Spray from a spinning drum must not leave through its loading slot. A flat door closes the slot, and this seal lies on the wall around it. Take the slot's lower edge and its middle as datum. The slot is 103 mm wide and 23 high; its sides rise straight to 12, then slope in to 89 wide at the top, with 3.5 mm corners. The shut door stops on a hard pad, 2 mm from the wall. It covers 54 mm to each side, from 1.5 below the datum to 25 above, and its hinge line is at 24.5. The seat is flat for 57 to each side and from 4 below to 27 above. Closing the seal may cost the door's motor 0.2 N m. Salt buffer at 50 °C splashes it. 120 machines a year.

The motor has little torque to spare for squeezing, so I use a very soft closed-cell silicone sponge, which also stands the warm buffer. At 3 mm thick it is pressed to 2 by the door, a squeeze of one third.

The shape is flat and is cut straight from sheet. Inside it follows the slot. Outside it is a rectangle 109 wide with 3 mm corners, which leaves 3 mm beside and below the slot and more where the slot's sides slope in. At the top it ends at 25, level with the door's upper edge, so that edge doesn't dig into it.

About 580 mm² is pressed at 15 kPa, on average 10.7 mm from the hinge line: 0.09 N m, under half the allowance. The strip below the slot is covered by only 1.5 mm of door, which makes it the place to watch in a spray test.

The model, in CadQuery:

```python
"""Door gasket. Extra soft closed-cell silicone sponge, 15 kPa when squeezed: it takes 0.1 N m to shut the door.
z runs up from the bench under the machine, so the slot's lower edge lies at z = 131; DOOR_Z alone counts from the hinge line. The side at x = 3 lies on the wall."""

import cadquery as cq

PORT_HALF, PORT_Z, PORT_SHOULDER = 51.5, (131, 154), (44.5, 143)  # the loading slot
HINGE_Z = 155.5
DOOR_Z = (-26, 0.5)
GASKET_T, GASKET_W = 3, 3

shoulder_y, shoulder_z = PORT_SHOULDER
side = [(PORT_HALF, PORT_Z[0]), (PORT_HALF, shoulder_z), (shoulder_y, PORT_Z[1])]
slot = (
    cq.Workplane("YZ")
    .polyline(side + [(-y, z) for y, z in side[::-1]])
    .close()
    .extrude(GASKET_T)
    .edges("|X")
    .fillet(3.5)
)

bottom, top = PORT_Z[0] - GASKET_W, HINGE_Z + DOOR_Z[1]  # it ends at the door's upper edge, which so doesn't dig into it
gasket = (
    cq.Workplane("YZ")
    .center(0, (bottom + top) / 2)
    .rect(2 * (PORT_HALF + GASKET_W), top - bottom)
    .extrude(GASKET_T)
    .edges("|X")
    .fillet(3)
    .cut(slot)
)

result = gasket
```
